- Anchors a clamping jaw anywhere along a T-slot in an aluminium turntable.
- Datum: the table's face, z = 0.
- Slot: 24 mm wide down to z = -7, then 36 mm wide down to its floor at z = -14. It is open at the table's rim. The lower edges of its lips are broken by 0.4 mm.
- The jaw has a tongue that reaches down to z = -2.5.
- An M10 bolt from above ends at z = -13. It is tightened to 10 kN.
- The part must not turn while the bolt is tightened, and must slide by hand when it is loose, in foam dust.
- Along the slot it may take up 40 mm.
- Four to a table: 160 a year.

The thread decides the height. Below the slot's lips there are only 7 mm, so the body is 6.5 mm high and a neck rises 4 mm between the lips. Together they give 10.5 mm of M10 thread, and the bolt fills 10 mm of it. The neck ends at z = -3, 0.5 mm below the jaw's tongue.

The body is 34 mm wide and 28 mm long. Beside the lips' broken edges it bears on 4.6 mm under each lip, 258 mm² in all, so 10 kN presses on the soft aluminium with 39 MPa. In the nut itself, 5 kN acts on each wing, 2.95 mm from the neck, and bends it with 75 MPa. The nut is bent most across its middle, where the thread leaves 18 mm of its length, 10.5 mm high. There 5 kN has a lever of 11.5 mm and gives 174 MPa; C45 yields above 300 MPa.

The neck is 23.5 mm wide in the 24 mm slot, which stops the nut from turning and still leaves play for dust.

C45 holds the thread through many settings. The T shape is milled from bar, drilled and tapped, and blackened.

CAD program (build123d, mm):

```python
"""Slot nut. Its z = 0 is the face that bears on the slot's lips, 7 mm below the table's face; x runs along the slot."""

from collections import namedtuple
from build123d import *

ADD = Mode.ADD
CUT = Mode.SUBTRACT
PITCH = {3: 0.5, 4: 0.7, 5: 0.8, 6: 1.0, 8: 1.25, 10: 1.5, 12: 1.75, 16: 1.5, 20: 1.5}
TAP_DRILL = {3: 2.5, 4: 3.3, 5: 4.2, 6: 5.0, 8: 6.8, 10: 8.5, 12: 10.2, 16: 14.5, 20: 18.5}
DRILL_POINT = 0.3  # of the diameter
LEAD = 0.5  # lead-in chamfers
CORD_GROOVE = (3.2, 1.95)
Holes = namedtuple("Holes", "on spots d depth kind through head", defaults=("drill", False, None))
Holes.__doc__ = "Holes into a plane. kind: drill, tap, ream or sink; head: (diameter, depth) of a counterbore, or a countersink's diameter."
Recess = namedtuple("Recess", "on hole d top floor")
Recess.__doc__ = "A screw seat that is faced from behind, through a hole."
Slot = namedtuple("Slot", "on length width depth")
Slot.__doc__ = "A slot with round ends, along the plane's x axis."
Arc = namedtuple("Arc", "on r width start end depth")
Arc.__doc__ = "A slot with round ends, along a circle about the plane's origin from one angle to another."
Groove = namedtuple("Groove", "on path")
Groove.__doc__ = "An O-ring's groove in a plane, along a closed wire."


def level(z):
    return Plane.XY.offset(z)


def outline(points, on=Plane.XY):
    return Face(Wire.make_polygon([on.from_local_coords((x, y, 0)) for x, y in points]))


def spun(profile, on=Plane.XY):
    """A solid of revolution about the plane's normal, from (diameter, height) corners."""
    face = Face(Wire.make_polygon([on.from_local_coords((d / 2, 0, z)) for d, z in profile]))
    return Solid.revolve(face, 360, Axis(on.origin, on.z_dir))


def turned(profile, on=Plane.XY, mode=ADD):
    add(spun(profile, on), mode=mode)


def tube(outer, inner, z0, z1, on=Plane.XY, mode=ADD):
    turned([(inner, z0), (outer, z0), (outer, z1), (inner, z1)], on, mode)


def block(x0, x1, y0, y1, z0, z1, on=Plane.XY, mode=ADD):
    extrude(outline([(x0, y0), (x1, y0), (x1, y1), (x0, y1)], on.offset(z0)), z1 - z0, dir=on.z_dir, mode=mode)


def stadium(length, width):
    with BuildSketch() as shape:
        SlotOverall(length, width)
    return shape.face()


def arc_slot(r, width, start, end):
    with BuildSketch() as shape:
        if end - start < 360:
            SlotArc(Edge.make_circle(r, start_angle=start, end_angle=end), width)
        else:
            Circle(r + width / 2)
            Circle(r - width / 2, mode=CUT)
    return shape.face()


def hole_profile(h):
    top = [(0, 0), (h.d, 0)]
    if h.kind == "sink":
        top = [(0, 0), (h.head, 0), (h.d, (h.d - h.head) / 2)]
    elif h.head:
        top = [(0, 0), (h.head[0], 0), (h.head[0], -h.head[1]), (h.d, -h.head[1])]
    if h.through:
        return top + [(h.d, -h.depth), (0, -h.depth)]
    core, deep = drilled(h)
    step = [(h.d, -h.depth), (core, -h.depth)] if core != h.d else []
    return top + step + [(core, -deep), (0, -deep - DRILL_POINT * core)]


def drilled(h):
    """Diameter and full depth of the drill that goes first."""
    if h.kind == "tap":
        return TAP_DRILL[h.d], h.depth + 2 * PITCH[h.d]
    return (round(h.d - 0.2, 1), h.depth + 1) if h.kind == "ream" else (h.d, h.depth)


def machine(*features):
    """Cuts holes, slots, arcs, grooves, rings and recesses from the part that is being built."""
    for f in features:
        if isinstance(f, Holes):
            add([spun(hole_profile(f), Plane(f.on.from_local_coords((x, y, 0)), f.on.x_dir, f.on.z_dir)) for x, y in f.spots], mode=CUT)
        elif isinstance(f, Slot):
            extrude(f.on * stadium(f.length, f.width), f.depth, dir=-f.on.z_dir, mode=CUT)
        elif isinstance(f, Arc):
            extrude(f.on * arc_slot(*f[1:5]), f.depth, dir=-f.on.z_dir, mode=CUT)
        elif isinstance(f, Groove):
            outside, inside = (f.path.offset_2d(way * CORD_GROOVE[0] / 2) for way in (1, -1))
            extrude(f.on * Face(outside, [inside]), CORD_GROOVE[1], dir=-f.on.z_dir, mode=CUT)
        elif isinstance(f, Recess):
            tube(f.d, 0, f.floor, f.top, f.on, CUT)
        else:
            tube(f.outer, f.inner, f.floor, f.top + 0.5, f.on, CUT)
            if f.lead is not None:
                d, way = (f.outer, 1) if f.wall == "bore" else (f.inner, -1)
                turned([(d - way, f.lead - LEAD - 0.5), (d + way * 2 * (LEAD + 0.2), f.lead + 0.2), (d - way, f.lead + 0.2)], f.on, CUT)


SLOT_W = 24
SLOT_UNDER = 36
NUT, NUT_NECK = (28, SLOT_UNDER - 2, 6.5), (SLOT_W - 0.5, 4)
NUT_TAP = Holes(level(NUT_NECK[1]), [(0, 0)], 10, NUT[2] + NUT_NECK[1], "tap", True)

with BuildPart() as nut:
    block(-NUT[0] / 2, NUT[0] / 2, -NUT[1] / 2, NUT[1] / 2, -NUT[2], 0)
    block(-NUT[0] / 2, NUT[0] / 2, -NUT_NECK[0] / 2, NUT_NECK[0] / 2, 0, NUT_NECK[1])
    machine(NUT_TAP)

result = nut.part
```
